- Stiffens the mouth of a horn antenna's thin shroud and gives its cover something to stick to.
- Datum: the horn's axis, with z = 0 at the mouth and the shroud below.
- Shroud: aluminium 1 mm thick, outside radius 281 at the mouth. It narrows by about 2.4 mm in radius over the first 40 mm.
- Cover: a plastic disc 1 mm thick and 284 mm in radius, bonded at z = 0 and weighing about 0.35 kg.
- The band must not reach past the cover's edge.
- Launch at 6 g, then sunlight and deep cold.
- One a year.

The shroud's edge is only 1 mm wide, too little to bond a disc to. A band round the outside, flush with the mouth, widens it. With a 2 mm wall the landing becomes 3 mm, and the outside radius of 283 mm stays 1 mm inside the cover's edge.

I make the band 40 mm wide, so it also holds the thin mouth round. It is a plain cylinder of 281 mm inside radius, while the shroud tapers. It therefore touches at the mouth and stands off by about 2.4 mm at its lower edge, where adhesive fills the wedge. A tapered band would fit more closely, but needs a curved blank.

5052 matches the shroud's expansion in heat and cold. The strip is laser-cut, rolled and joined at one seam, and weighs about 0.4 kg.

The model, in build123d:

```python
"""Big rim band. Here z = 0 is its lower edge, and the horn's mouth lies at z = 40."""

from build123d import *

BIG_SHROUD = [(195, 0), (245, 0), (280, 572)], 1, 6
THIN_WALL = 2
RIM_BAND_W = 40


def outline(profile):
    """Half section (r, z) of a round piece."""
    with BuildSketch(Plane.XZ) as section:
        Polygon(*profile, align=None)
    return section.sketch


def rolled(r, t, width, angle=360):
    with BuildPart() as piece:
        revolve(outline([(r, 0), (r + t, 0), (r + t, width), (r, width)]), Axis.Z, angle)
    return piece.part


def rim_band(shroud):
    """Inside radius, wall and width."""
    return shroud[0][-1][0] + shroud[1], THIN_WALL, RIM_BAND_W


result = rolled(*rim_band(BIG_SHROUD))
```
